- Gives a robot's jaw its grip on cases, bags and pipes, some of them wet.
- The jaw is 19 mm wide. Its working edge is a hook: a straight tip, then a heel rounded to 7 mm radius that turns the edge by 72°, then the hook's back.
- This part must cover the heel, the tip to its end, 16 mm from the heel's corner before rounding, and about 30 mm of the back.
- Shut, the two jaws' surfaces meet with 3 mm between each jaw and the middle plane.
- Load: 230 N a jaw in use, 300 N at the motor's peak, with the jaws nearly shut. The wider they stand, the more the heel gets: on a case 300 mm wide about 500 N in use and 660 N at the peak. Two jaws hold 11 kg by friction alone.
- Outdoors, in sun and rain; worn ones are replaced by the squad.
- 120 a year.

To hold 11 kg, or 108 N, between two pads at 230 N, friction must reach 108 / (2 × 230) = 0.235. Rubber gives that on most surfaces; bare metal on a wet case may not. EPDM stands sun and rain.

The pad is a flat strip cut from 3 mm sheet, 19 mm wide like the jaw, then laid round the heel and glued. No mould is needed, because sheet this thin follows a 7 mm radius by itself. Its outside then has a 10 mm radius, which bears on a flat case without a sharp edge. Thickness is fixed by the 3 mm that each jaw leaves to the middle plane.

On the straight tip about 10.7 × 19 mm is left to press flat. At 300 N that is 1.5 MPa, which the sheet can take. On a case the rounded heel bears instead, with up to 660 N. That much comes only on a case 300 mm wide, where the hook's back lies almost flat on it and takes a share. Even if the heel took it all, solid sheet of 70 Shore A would give way there by about half its thickness, and so bear on a band 2 × √(10² − 8.5²) = 10.5 mm wide: 660 / (10.5 × 19) = 3.3 MPa on average, and about half as much again in the middle. Solid rubber stands that for a short squeeze, but softer sheet would be squashed much flatter, so 70 Shore A is the least to order. Whether the glue stands it too is still to be tried, on a 300 mm case at full force. A worn pad is peeled off and a new strip glued on.

CAD program (build123d, mm):

```python
"""Jaw pad, as it lies on the jaw. The origin is the jaw's pivot: the corner of the pad's heel, before rounding, lies at Y = -34 (the middle plane), Z = -134. The tip points along -Z, and X runs across the width."""

from math import acos, cos, radians, sin, tan
from build123d import *

X, Y, Z = Vector(1, 0, 0), Vector(0, 1, 0), Vector(0, 0, 1)


def polar(radius, angle, about=(0, 0)):
    return about[0] + radius * cos(radians(angle)), about[1] + radius * sin(radians(angle))


FINGER_PIVOT = (34, -564)
FINGER_L = 152
FINGER_SWING = 72
JAW_W = 19
PAD_L = 18
PAD_T = 3
PAD_BEND = 7
HOOK_L = 34
PAD_HEEL = (-FINGER_PIVOT[0], PAD_L - FINGER_L)
PAD_LINE = [polar(HOOK_L - 4, 90 - FINGER_SWING, PAD_HEEL), PAD_HEEL, (PAD_HEEL[0], -FINGER_L)]  # fully open, the hooks' backs stand parallel, 300 apart


def outline(*corners):
    """A polygon; a third number rounds that corner."""
    if sum(a[0] * b[1] - a[1] * b[0] for a, b in zip(corners, corners[1:] + corners[:1])) < 0:
        corners = corners[::-1]
    points, ends, edges = [Vector(*c[:2]) for c in corners], [], []
    for k, (point, corner) in enumerate(zip(points, corners)):
        ends.append((point, point))
        if len(corner) > 2 and corner[2]:
            back, ahead = (points[k - 1] - point).normalized(), (points[(k + 1) % len(points)] - point).normalized()
            half = acos(back.dot(ahead)) / 2
            ends[-1] = point + back * (corner[2] / tan(half)), point + ahead * (corner[2] / tan(half))
            edges.append(Edge.make_three_point_arc(ends[-1][0], point + (back + ahead).normalized() * (corner[2] / sin(half) - corner[2]), ends[-1][1]))
    edges += [Edge.make_line(a, b) for (_, a), (b, _) in zip(ends, ends[1:] + ends[:1]) if a != b]
    return Face(Wire(edges))


def strip(line, thickness, radius):
    """The section of bent sheet that lies to the left of a line, with that inner radius."""
    ways = [(Vector(b) - Vector(a)).normalized() for a, b in zip(line, line[1:])]
    outer, inner = [], []
    for point, a, b in zip(line, ways[:1] + ways, ways + ways[-1:]):
        shifted, bent = Vector(point) + Z.cross(a + b) * thickness / (1 + a.dot(b)), a is not b
        outer.append((*point, (radius + thickness) * bent))
        inner.append((shifted.X, shifted.Y, radius * bent))
    return outline(*outer, *inner[::-1])


def pad(sketch, start, end, axis=Z, mode=Mode.ADD):
    """Extrudes a sketch along an axis; the sketch is drawn in the other two coordinates."""
    plane = Plane.YZ.offset(start) if axis is X else Plane.XZ.offset(-start) if axis is Y else Plane.XY.offset(start)
    extrude(plane * sketch, amount=end - start, dir=axis, mode=mode)


with BuildPart() as piece:
    pad(strip(PAD_LINE, PAD_T, PAD_BEND), -JAW_W / 2, JAW_W / 2, X)

result = piece.part
```
